Two lugs, one on each side of the eye, hold the tail of an electric actuator that lifts a mower's deck. Design the one plate that serves for both. Datum: the axis of the tail pin.

- Pin: 8 mm, across the machine.
- The lug stands on the flat top of a steel rail, 30 mm below the pin.
- The actuator's housing is wider than its eye. It starts 14 mm ahead of the pin and swings by about one degree.
- Load: the actuator pushes forward with 1,500 N, so each lug takes 750 N rearward.
- The two pin holes must line up within the pin's small play.
- Outdoors, with constant shaking.
- 2,000 a year.

The 750 N acts 30 mm above the rail, so the lug is a short cantilever and its foot decides the size. I cut it from 4 mm S235, which welds to the rail and needs no bend.

The foot is 28 mm long: 12 mm ahead of the pin, which keeps 2 mm from the actuator's housing, and 16 mm behind, where there is room. Bending at the foot is 750 × 30 = 22.5 N m on a modulus of 523 mm³, or 43 MPa. Pin pressure is 750 / (8 × 4) = 23 MPa.

Above the foot the plate narrows to 24 mm and ends 11 mm over the pin with 10 mm corners.

The 8.2 mm hole is not left to the laser. Welding pulls thin lugs about, so both holes of a pair are drilled in one pass afterwards.

CAD program (CadQuery, mm):

```python
"""Actuator lug."""

import cadquery as cq

PLATE = 4
RAIL_TOP = 352
ACTUATOR_AT = (68, 382)
EYE_HOLE = 8.2

rise = ACTUATOR_AT[1] - RAIL_TOP
eye = cq.Workplane("YZ").circle(EYE_HOLE / 2).extrude(PLATE, both=True)
lug = (
    cq.Workplane("YZ")
    .polyline([(-16, -rise), (12, -rise), (12, 11), (-12, 11)])
    .close()
    .extrude(PLATE / 2, both=True)
    .faces(">Z")
    .edges("|X")
    .fillet(10)
    .cut(eye)
)

result = lug
```
